A long raised pad on the left flank of a reception robot hides the screws of the side panel, and looks like a resting arm.

Datum: the pad's middle on the panel; distances along the pad upward, and across it forward.
- The panel is 3 mm thick and gently curved in both directions. The pad's edge must follow it without a visible gap.
- Four rubber grommets with 8 mm bores sit in the panel, at (−142, 0), (0, −30), (0, 30) and (142, 0). Their flanges stand 2 mm out on both faces.
- To be covered: 13 mm screw holes at (−110, −18) and (97, 16).
- Room on the panel: 450 x 130 mm.
- Staff take it off by hand, without a tool, and press it back on. No fastening shows.
- Visitors lean on it with up to 60 N.
- Wiped with a damp cloth; 100 a year.

Four pegs and a curved underside in one piece call for printing; I use PA12, sanded and painted. The pad is 405 x 104 mm, a hollow cushion with a 2.5 mm wall. Its top is crowned by 6 mm, and its edge rounded to 13 mm so that nobody catches on it.

The underside is cut to the panel's own surface with 0.1 mm of clearance, so under a leaning visitor the edge bears on the panel all round, except at the notch.

The pegs stand parallel, so the pad pulls straight off. Each has an 8 mm neck that fills its grommet and an 8.7 mm bulb that pops out behind the rear flange. A tapered tip leads it in. A notch 45 mm long in the rear edge, out of sight from the front, gives the fingertips a hold.

The pad is drawn turned by 45°, as it lies in the printer.

The part in CadQuery (millimetres):

```python
"""Left pad."""

import math
import cadquery as cq

BODY_ROWS = [  # z, nose x, corner x, corner y, x of the widest place, half width, tail x
    (20, -233, -179, 146, -6, 222, 228),
    (60, -247, -190, 155, -6, 236, 240),
    (110, -256, -200, 160, -5, 247, 248),
    (170, -258, -208, 162, -3, 249, 250),
    (230, -250, -210, 161, 0, 240, 248),
    (290, -238, -205, 159, 8, 216, 232),
    (350, -225, -197, 157, 19, 190, 211),
    (410, -212, -186, 156, 28, 177, 203),
    (480, -197, -172, 154, 33, 172, 203),
    (600, -172, -149, 152, 40, 169, 204),
    (800, -131, -111, 148, 51, 166, 203),
    (1020, -86, -69, 143, 62, 162, 199),
]
CORNER_BLEND, BROW_BLEND, EDGE_BLEND = 26, 25, 22  # legs of the blends: front corners, brow, shoulder's edge
NECK_X, NECK_Z, LEAN = 61, 938, 18  # the neck's foot; the shoulder and the pan axis lean forward together
CROWN, DROOP = 0.0007, 0.001  # the shoulder falls away by so much a mm squared, to the sides and to the back
WALL = 3
BOND = 0.2
BACK_SPLIT = 600
PAD_AT, PAD_SLANT, PAD_L, PAD_W, PAD_H = (-8, -167, 602), 9.5, 405, 104, 19
PAD_CROWN, PAD_EDGE, PAD_WALL = 6, 13, 2.5
PAD_PEGS, PEG_BULB = [(-142, 0), (0, -30), (0, 30), (142, 0)], 8.7  # along and across; they pop into rubber grommets
PAD_NOTCH = (100, 45, 8)  # for the fingertips, in its rear edge: from, length and height
SMALL_GROMMET = (12, 8)


def sin(degrees):
    return math.sin(math.radians(degrees))


def cos(degrees):
    return math.cos(math.radians(degrees))


def tan(degrees):
    return math.tan(math.radians(degrees))


PAD = cq.Plane(PAD_AT, (sin(PAD_SLANT), 0, cos(PAD_SLANT)), (0, -1, 0))  # x runs up the left pad
PAD_ASKEW = 45  # the pad lies corner to corner in the printer


def row_at(z):
    """The body's section at any height, on smooth curves through its rows."""
    k = max(i for i, row in enumerate(BODY_ROWS[:-1]) if row[0] <= z or i == 0)

    def slope(i, c):
        runs = [(b[0] - a[0], (b[c] - a[c]) / (b[0] - a[0])) for a, b in zip(BODY_ROWS, BODY_ROWS[1:])][max(i - 1, 0):i + 1]
        return sum(rate / h for h, rate in runs) / sum(1 / h for h, _ in runs)

    a, b = BODY_ROWS[k], BODY_ROWS[k + 1]
    h = b[0] - a[0]
    t = (z - a[0]) / h
    return [(1 + 2 * t) * (1 - t) ** 2 * a[c] + t * (1 - t) ** 2 * h * slope(k, c) + t * t * (3 - 2 * t) * b[c] + t * t * (t - 1) * h * slope(k + 1, c) for c in range(1, 7)]


def wall_point(u, z):
    """Round the section: u is 0 at the nose, 1 to 2 in the corner's blend, 3 at the widest place and 4 at the tail."""
    if u < 0:
        p = wall_point(-u, z)
        return cq.Vector(p.x, -p.y, z)
    nose, corner_x, corner_y, widest, half, tail = row_at(z)
    if u >= 3:
        return cq.Vector(widest + (tail - widest) * sin(90 * (u - 3)), half * cos(90 * (u - 3)), z)
    front_r = (corner_y**2 + (corner_x - nose) ** 2) / (2 * (corner_x - nose))
    flank_r = ((widest - corner_x) ** 2 + (half - corner_y) ** 2) / (2 * (half - corner_y))
    a = math.degrees(math.asin(corner_y / front_r) - CORNER_BLEND / front_r) * min(u, 1)
    b = math.degrees(math.asin((widest - corner_x) / flank_r) - CORNER_BLEND / flank_r) * min(3 - u, 1)
    front = cq.Vector(nose + front_r * (1 - cos(a)), front_r * sin(a), z)
    flank = cq.Vector(widest - flank_r * sin(b), half - flank_r * (1 - cos(b)), z)
    t = min(max(u - 1, 0), 1)
    reach = (flank - front).Length / 3 / cos((90 - a - b) / 4) ** 2
    p = front + cq.Vector(sin(a), cos(a), 0) * reach
    q = flank - cq.Vector(cos(b), sin(b), 0) * reach
    return front * (1 - t) ** 3 + p * (3 * t * (1 - t) ** 2) + q * (3 * t * t * (1 - t)) + flank * t**3


def roof_z(p):
    return NECK_Z + (p.x - NECK_X) * tan(LEAN) - CROWN * p.y**2 - DROOP * max(p.x - NECK_X, 0) ** 2


def wall_top(u):
    """The height at which the wall ends and the shoulder's blend begins."""
    z = NECK_Z
    for _ in range(8):
        z = roof_z(wall_point(u, z))
    t = min(max(abs(u) - 1, 0), 1)
    return z - (BROW_BLEND + (EDGE_BLEND - BROW_BLEND) * t * t * (3 - 2 * t))


def skin_column(u, depth):
    """Points up the wall that lie so deep under the outside."""
    low, high = BODY_ROWS[0][0], wall_top(u)
    points = []
    for k in range(29):
        z = low + (high - low) * k / 28
        p = wall_point(u, z)
        normal = (wall_point(u, z + 0.01) - p).cross(wall_point(u + 1e-4, z) - p).normalized()
        points.append(p - normal * depth)
    return points


def skin(depth):
    """The wall, lofted through rings that lie so deep under the outside."""
    half = [0, 0.2, 0.4, 0.6, 0.8, 0.92, 1, 1.15, 1.32, 1.5, 1.68, 1.85, 2, 2.07, 2.18, 2.35, 2.55, 2.78, 3, 3.14, 3.28, 3.42, 3.56, 3.7, 3.85, 4]
    us = [-u for u in half[:0:-1]] + half
    waist = [wall_point(u, BACK_SPLIT) for u in us]
    run = [0.0]
    for a, b in zip(waist, waist[1:]):
        run.append(run[-1] + (b - a).Length)
    hoops = [
        cq.Wire.assembleEdges([cq.Edge.makeSpline(list(ring), periodic=True, parameters=run)])
        for ring in zip(*(skin_column(u, depth) for u in us[:-1]))
    ]
    return max(cq.Solid.makeLoft(hoops).Faces(), key=lambda face: face.Area())


def on_flank(x, z):
    """The place on the outside of the body's left, at this x and z."""
    low, high = 2, 4
    for _ in range(30):
        u = (low + high) / 2
        low, high = (u, high) if wall_point(u, z).x < x else (low, u)
    return wall_point(-u, z)


def pillow(inset):
    """The pad's body: a crowned section with a round edge, run along a slot."""
    half, high, run = PAD_W / 2 - inset, PAD_H - inset, PAD_L - PAD_W
    edge_r = PAD_EDGE - inset
    crown_r = (half**2 + PAD_CROWN**2) / (2 * PAD_CROWN)
    rise = math.sqrt((crown_r - edge_r) ** 2 - (half - edge_r) ** 2)
    grow = crown_r / (crown_r - edge_r)

    def section():
        return (
            cq.Workplane(cq.Plane((run / 2, 0, 0), (0, -1, 0), (-1, 0, 0)))
            .moveTo(0, -15 - inset)
            .lineTo(half, -15 - inset)
            .lineTo(half, high - crown_r + rise)
            .tangentArcPoint(((half - edge_r) * grow, high - crown_r + rise * grow), relative=False)
            .tangentArcPoint((0, high), relative=False)
            .close()
        )

    body = section().revolve(180, (0, 0), (0, 1)).union(section().extrude(run))
    return body.union(body.rotate((0, 0, 0), (0, 0, 1), 180))


def peg(along, across):
    neck, bulb = SMALL_GROMMET[1] / 2, PEG_BULB / 2
    p = PAD.toWorldCoords((along, across, 0))
    at = PAD.toLocalCoords(on_flank(p.x, p.z))
    root, catch = PAD_H - PAD_WALL / 2 - PAD_CROWN * (2 * at.y / PAD_W) ** 2 - at.z, -WALL - 2
    return (
        cq.Workplane("XZ")
        .polyline([(0, root), (neck + 1.5, root), (neck, 3), (neck, catch), (bulb, catch - 1), (bulb, catch - 2), (neck - 1.5, catch - 6), (0, catch - 6)])
        .close()
        .revolve(360, (0, 0), (0, 1))
        .translate(at)
    )


def make_left_pad():
    hollow = pillow(0).cut(pillow(PAD_WALL))
    # the body's skin parts the pad from what would lie inside the body
    pad = cq.Workplane(obj=hollow.val().split(PAD.toLocalCoords(skin(-BOND / 2)))).solids(">Z")
    notch = (
        cq.Workplane("XY")
        .box(PAD_NOTCH[1], PAD_W * 3 / 4, PAD_H + PAD_NOTCH[2], centered=False)
        .translate((PAD_NOTCH[0], -PAD_W, -PAD_H))
    )
    pad = pad.cut(notch)
    for place in PAD_PEGS:
        pad = pad.union(peg(*place))
    return pad.rotate((0, 0, 0), (0, 0, 1), PAD_ASKEW)


result = make_left_pad()
```
